- Last gear and output shaft of a 2.45 N m servo; turns ±90°, with stops at ±100°; 6,000 a year.
- Datum: wheel's underside, z up.
- Pinion: 12 teeth, module 0.4, shift +0.5, axis 11 mm away, teeth z −0.05 to 4.95; ratio 43:12.
- Wheels on the pinion's axis: one of 15 mm over this gear, z 4.95 to 7.45, and one of 13.3 mm under it, z −3.4 to −2.2.
- Lower bearing: 6 × 13 × 3.5 on a fixed post, z −1.95 to 1.55.
- Upper bearing: 6 × 12 × 3 in the case, z 7.65 to 10.65, with a sealing ring of 6 mm bore above it.
- Horn: 25-tooth spline, 5.9 mm, from the case at z 12.55 to z 16.95; M3 screw in the end.
- Sensor: slit 3 mm shaft, flats 2 mm apart, rising to z 4.25.
- Stop pin: 2 × 5 mm at radius 6.5, standing 2.35 mm above the wheel; 377 N.
- Case: 17.9 mm wide inside, 16.1 mm below z −0.25.
- The tip is exposed to splashes.

The teeth carry 2.45 N m / 8.6 mm = 285 N, so this is 16MnCr5, turned, hobbed, case-hardened and ground. Nickel plating protects the exposed end.

The wheel has 43 teeth and a shift of −0.5. It measures 17.6 mm, which leaves 0.15 mm a side in the case. It is 4.8 mm thick.

The lower bearing is sunk into the wheel, with 1.1 mm of hub round it. This spreads the bearings to 9.35 mm without making the servo taller. Both turning rings are pressed, 0.008 mm tight.

Above the upper bearing the 6 mm journal runs up to a cone, which leads bearing and sealing ring past the spline's grooves. The spline is rolled before hardening, not hobbed: a 20 mm hob would run out 2.6 mm beyond full depth, across the sealing ring's track. The M3 hole ends blind, 4.6 mm above the sensor's socket, so no water passes through.

The socket is 1.92 mm wide. It closes the sensor's slit shaft a little and takes out its play. The pin's seat is 2.65 mm deep.

The part in CadQuery (millimetres):

```python
"""Output gear. The wheel's underside lies on z = 0. The constants that end in _Z count from the case joint, which lies OUTPUT_Z below it."""

import math
import cadquery as cq

LEAD_IN = 0.3
EDGE_BREAK = 0.1
STAGES = [(0.3, 9, 43, 0.4, 0.015, 0.06), (0.3, 13, 47, 0.5, 0.015, 0.015), (0.3, 11, 49, 0.45, 0.015, 0.015), (0.4, 12, 43, 0.5, 0.008, 0.02)]  # 276 to 1
PRESSURE_ANGLE = 20
*_, OUTPUT_WHEEL = [(m, z, -shift, thin) for m, _, z, shift, _, thin in STAGES]
TIP_Z = 19.6
OUTPUT_Z, OUTPUT_T = 2.65, 4.8
SPLINE_TEETH, SPLINE_D, SPLINE_ROOT_D, SPLINE_LAND, SPLINE_EDGE = 25, 5.9, 5.3, 0.2, (0.4, 0.6)
JOURNAL_Z, RUNOUT_L = 14.2, 0.9  # the spline's grooves run out up a cone, which leads bearing and ring onto the journal
TIP_THREAD, TIP_SINK_D = (3, 6), 4
TIP_CORE, DRILL_POINT = (2.5, 7), 0.75  # the core hole goes on below the thread
COLLAR_D, COLLAR_R, OUTPUT_HUB_D = 6.6, 0.2, 15.2
UPPER_BEARING, LOWER_BEARING = (6, 12, 3), (6, 13, 3.5)  # MR126 and 618/6
UPPER_BEARING_Z = 10.3
LOWER_BEARING_Z = 0.7
RING_TIGHT = 0.008
JOURNAL_D, LOWER_SEAT_D = UPPER_BEARING[0] + RING_TIGHT, LOWER_BEARING[1] - RING_TIGHT
LOWER_RELIEF = (11.4, 0.2)
SOCKET_L, SOCKET_W, SOCKET_H, SOCKET_R = 3.9, 1.92, 2.8, 0.8  # the sensor's slit shaft springs into it and has no play
STOP_X = 6.5
STOP_SEAT = (1.99, 2.65)


def level(z):
    return cq.Workplane("XY", origin=(0, 0, z))


def polar(radius, degrees):
    return radius * math.cos(math.radians(degrees)), radius * math.sin(math.radians(degrees))


def turned(*profile):
    """A body turned about Z, from the (radius, z) corners of its half section."""
    return cq.Workplane("XZ").polyline(profile).close().revolve(360, (0, 0), (0, 1))


def rim(z, width):
    """Selects the edges that lie at height z, within a square about the axis."""
    return cq.selectors.BoxSelector((-width / 2, -width / 2, z - 0.05), (width / 2, width / 2, z + 0.05), boundingbox=True)


def tip_d(gear):
    module, teeth, shift, _ = gear
    return module * (teeth + 2 + 2 * shift)


def root_d(gear):
    module, teeth, shift, _ = gear
    return module * (teeth - 2.5 + 2 * shift)


def half_tooth(gear, radius):
    """Half the angle that an involute tooth takes up at a radius."""
    module, teeth, shift, thinning = gear
    pitch, pressure = module * teeth / 2, math.radians(PRESSURE_ANGLE)
    thickness = module * (math.pi / 2 + 2 * shift * math.tan(pressure)) - thinning
    there = math.acos(min(pitch * math.cos(pressure) / radius, 1))
    return math.degrees(thickness / (2 * pitch) + math.tan(pressure) - pressure - math.tan(there) + there)


def toothed(gear):
    """A spur gear's outline, with a tooth on +X."""
    module, teeth, *_ = gear
    root, tip = root_d(gear) / 2, tip_d(gear) / 2
    start = max(root, module * teeth / 2 * math.cos(math.radians(PRESSURE_ANGLE)))
    flank = [(r, half_tooth(gear, r)) for r in (start + (tip - start) * f for f in (0, 0.15, 0.4, 0.7, 1))]
    foot, land, pitch = flank[0][1], flank[-1][1], 360 / teeth
    outline = cq.Workplane("XY").moveTo(*polar(root, -foot))
    for at in (k * pitch for k in range(teeth)):
        if start > root:
            outline = outline.lineTo(*polar(start, at - foot))
        outline = (
            outline.spline([polar(r, at - half) for r, half in flank[1:]], includeCurrent=True)
            .threePointArc(polar(tip, at), polar(tip, at + land))
            .spline([polar(r, at + half) for r, half in reversed(flank[:-1])], includeCurrent=True)
        )
        if start > root:
            outline = outline.lineTo(*polar(root, at + foot))
        outline = outline.threePointArc(polar(root, at + pitch / 2), polar(root, at + pitch - foot))
    return outline.close()


def spline_corners():
    """The corners of the 25T spline."""
    pitch, land = 360 / SPLINE_TEETH, math.degrees(SPLINE_LAND / SPLINE_D)
    root, tip = SPLINE_ROOT_D / 2, SPLINE_D / 2
    tooth = [(root, land / 2 - pitch / 2), (tip, -land), (tip, land), (root, pitch / 2 - land / 2)]
    return [polar(r, k * pitch + at) for k in range(SPLINE_TEETH) for r, at in tooth]


tip, journal, collar, hub = (z - OUTPUT_Z for z in (TIP_Z, JOURNAL_Z, UPPER_BEARING_Z, LOWER_BEARING_Z))
floor = hub + LOWER_BEARING[2] + LOWER_RELIEF[1]

# The spline, with its end bevelled by a cone
end_r = SPLINE_D / 2 - SPLINE_EDGE[0]
cone_r = end_r + (tip - journal) * SPLINE_EDGE[0] / SPLINE_EDGE[1]
spline = (
    level(journal).polyline(spline_corners()).close().extrude(tip - journal)
    .intersect(turned((0, journal), (cone_r, journal), (end_r, tip), (0, tip)))
)

shaft = turned(
    (0, 0),
    (JOURNAL_D / 2, 0),
    (JOURNAL_D / 2, journal),
    (SPLINE_ROOT_D / 2 - EDGE_BREAK / 2, journal + RUNOUT_L),
    (0, journal + RUNOUT_L),
)
core = turned(
    (0, tip),
    (TIP_CORE[0] / 2, tip),
    (TIP_CORE[0] / 2, tip - TIP_CORE[1]),
    (0, tip - TIP_CORE[1] - DRILL_POINT),
)
gear = (
    toothed(OUTPUT_WHEEL).extrude(OUTPUT_T)
    .union(level(0).circle(OUTPUT_HUB_D / 2).extrude(hub))
    .union(level(0).circle(COLLAR_D / 2).extrude(collar))
    .edges(rim(OUTPUT_T, COLLAR_D + 1)).fillet(COLLAR_R)
    .union(shaft)
    .union(spline)
    .copyWorkplane(level(tip))
    .cskHole(TIP_THREAD[0], TIP_SINK_D, 90, depth=TIP_THREAD[1])
    .cut(core)
)

# Seats of the stop pin and the lower bearing, and the sensor's socket
lower_seat = turned(
    (0, hub),
    (LOWER_SEAT_D / 2 + LEAD_IN, hub),
    (LOWER_SEAT_D / 2, hub + LEAD_IN),
    (LOWER_SEAT_D / 2, hub + LOWER_BEARING[2]),
    (LOWER_RELIEF[0] / 2, hub + LOWER_BEARING[2]),
    (LOWER_RELIEF[0] / 2, floor),
    (0, floor),
)
socket = level(floor).rect(SOCKET_L, SOCKET_W).extrude(SOCKET_H).edges("|Z").fillet(SOCKET_R)
gear = (
    gear.copyWorkplane(cq.Workplane("XY", origin=(STOP_X, 0, OUTPUT_T)))
    .cskHole(STOP_SEAT[0], STOP_SEAT[0] + 2 * EDGE_BREAK, 90, depth=STOP_SEAT[1])
    .cut(lower_seat)
    .cut(socket)
    .edges(rim(floor, SOCKET_L + 1)).chamfer(LEAD_IN)
)

result = gear
```
